- Function: the swivel axle of a floor robot's front caster, free to turn all the way round.
- Heights are from the lower face of the lower bush.
- Two sintered bronze bushes, bore 6 mm, 4 mm long: one from 0 to 4, the other from 16.5 to 20.5. The upper one is flush with the top of its housing.
- Below is the plastic fork, with a blind hole of 5.84 mm, 7.5 mm deep, that must grip the stem. The fork's own face takes the upward thrust.
- The caster must not drop out when the robot is lifted. There is 10 mm of free height above the upper bush, reached from the side.
- Load: up to 110 N on a roller that trails 10 mm behind the axis.
- Indoor floors, sometimes damp. 60,000 a year.

The worst load bends the stem with 110 x 10 = 1,100 N mm where it enters the lower bush. At 5.9 mm the section modulus is 20 mm³, so the stress is 55 MPa. That is low for stainless steel 303, which also cuts freely and doesn't rust on damp floors.

One diameter of 5.9 mm does both jobs. It has 0.1 mm of play in the bushes and 0.06 mm of interference in the fork, which grips the smooth stem without a knurl. Even if creep leaves only 4 MPa of pressure on the 130 mm² of contact, friction of 0.15 holds about 80 N. Only the caster's own weight, under 1 N, pulls at this joint when the robot is lifted.

The stem is 31 mm long and fills the fork's hole. The groove begins 0.3 mm above the upper bush. It is 4 mm in diameter and 0.8 mm wide, for a standard DIN 6799 clip pushed on from the side. The clip holds the caster when the robot is lifted, and the 0.3 mm keeps it from rubbing in use. Chamfers of 0.4 mm lead the stem into fork and bushes.

The model, in build123d:

```python
"""Caster stem. The floor is z = 0; the lower face of the lower bush is at z = 32.5, and the top of the upper one at CASTER_TOP."""

from functools import cache
from build123d import *

CASTER_TOP = 53
STEM_D = 5.9


def path(*points):
    """A face from corner points; a pair of points is an arc through the first to the second."""
    ends = [p[1] if isinstance(p[0], tuple) else p for p in points]
    with BuildSketch() as s:
        with BuildLine():
            add([Edge.make_three_point_arc(start, *p) if isinstance(p[0], tuple) else Edge.make_line(start, p) for start, p in zip(ends[-1:] + ends, points)])
        make_face()
    return s.face() if s.face().normal_at().Z > 0 else -s.face()


def turned(*profile, at=(0, 0), start=0, end=360):
    """A profile of (radius, z) revolved about a vertical axis."""
    with BuildPart() as p:
        revolve(Plane.XZ * path(*profile), Axis.Z, end - start)
    return Pos(*at) * Rot(0, 0, start) * p.part


STEM_Z, CLIP_Z = (25, CASTER_TOP + 3), CASTER_TOP + 0.3


@cache
def make_caster_stem():
    (z0, z1), r = STEM_Z, STEM_D / 2
    with BuildPart() as p:
        # groove for a DIN 6799 clip of size 4
        add(turned((0, z0), (r - 0.4, z0), (r, z0 + 0.4), (r, CLIP_Z), (2, CLIP_Z), (2, CLIP_Z + 0.8), (r, CLIP_Z + 0.8), (r, z1 - 0.4), (r - 0.4, z1), (0, z1)))
    return p.part


result = make_caster_stem()
```
